- Stops the folding deburring blade of a pipe cutter at both ends of its swing.
- Sits across a slot in the zinc frame, through both walls. Datum: the near outer face; the far one is 10 mm away.
- Holes: Ø4.1 in both walls.
- The blade, 2 mm thick, strikes the bare middle of this piece about 10 mm from its pivot. A 50 N push at the blade's end, 53 mm out, gives about 270 N here.
- Stays in for the tool's life and must not work loose.
- Lies under the user's hand: smooth and rust-free on both sides.
- 10,000 a year.

Since it is never taken out, it can be a rivet. A Ø4 shank fits the 4.1 mm holes, and 270 N shared between two shear planes is 270 / (2 × 12.6) = 11 MPa, so soft steel will do.

That allows C10C, cold-headed and ductile enough for the tail to be set cold after fitting. It is nickel-plated against rust.

The head is Ø8 and 2.3 mm high, a shallow cone with a small crown that has no sharp edge for the palm. It bears on a ring 2 mm wide round the shank. The set tail is Ø6 and 1.5 mm high, domed as well. Between the two lie exactly the frame's 10 mm, so the stud also ties the slot's walls together.

CAD program (CadQuery, mm):

```python
"""Stud. As set: the domed head stands on z = 0, the riveted tail lies under the frame."""

import math

import cadquery as cq

FRAME_T = 10
STUD_HEAD_D, STUD_HEAD_H, STUD_RIM, STUD_CROWN_D, STUD_CROWN_H = 8, 2.3, 0.3, 3.4, 0.5
STUD_D = 4
STUD_TAIL_D = 6
STUD_TAIL_H = 1.5


def arc_middle(start, end, tangent):
    """The middle point of the arc that leaves start along tangent and ends at end."""
    dx, dy = end[0] - start[0], end[1] - start[1]
    angle = math.atan2(tangent[1], tangent[0]) - math.atan2(dy, dx)
    bulge = math.tan(angle / 2) / 2
    return (start[0] + end[0]) / 2 - dy * bulge, (start[1] + end[1]) / 2 + dx * bulge


def stud_head():
    """A small crown on a bulging cone, from the axis to the rim."""
    top = (0, STUD_HEAD_H)
    shoulder = (STUD_CROWN_D / 2, STUD_HEAD_H - STUD_CROWN_H)
    rim = (STUD_HEAD_D / 2, STUD_RIM)
    return (
        cq.Workplane("XZ")
        .moveTo(*top)
        .threePointArc(arc_middle(top, shoulder, (1, 0)), shoulder)
        .threePointArc(arc_middle(shoulder, rim, (1, -0.25)), rim)
    )


tail_tip = (0, -FRAME_T - STUD_TAIL_H)
tail_rim = (STUD_TAIL_D / 2, -FRAME_T - STUD_RIM)

stud = (
    stud_head()
    .lineTo(STUD_HEAD_D / 2, 0)
    .lineTo(STUD_D / 2, 0)
    .lineTo(STUD_D / 2, -FRAME_T)
    .lineTo(STUD_TAIL_D / 2, -FRAME_T)
    .lineTo(*tail_rim)
    .threePointArc(arc_middle(tail_tip, tail_rim, (1, 0)), tail_tip)
    .close()
    .revolve(360, (0, 0, 0), (0, 1, 0))
)

result = stud
```
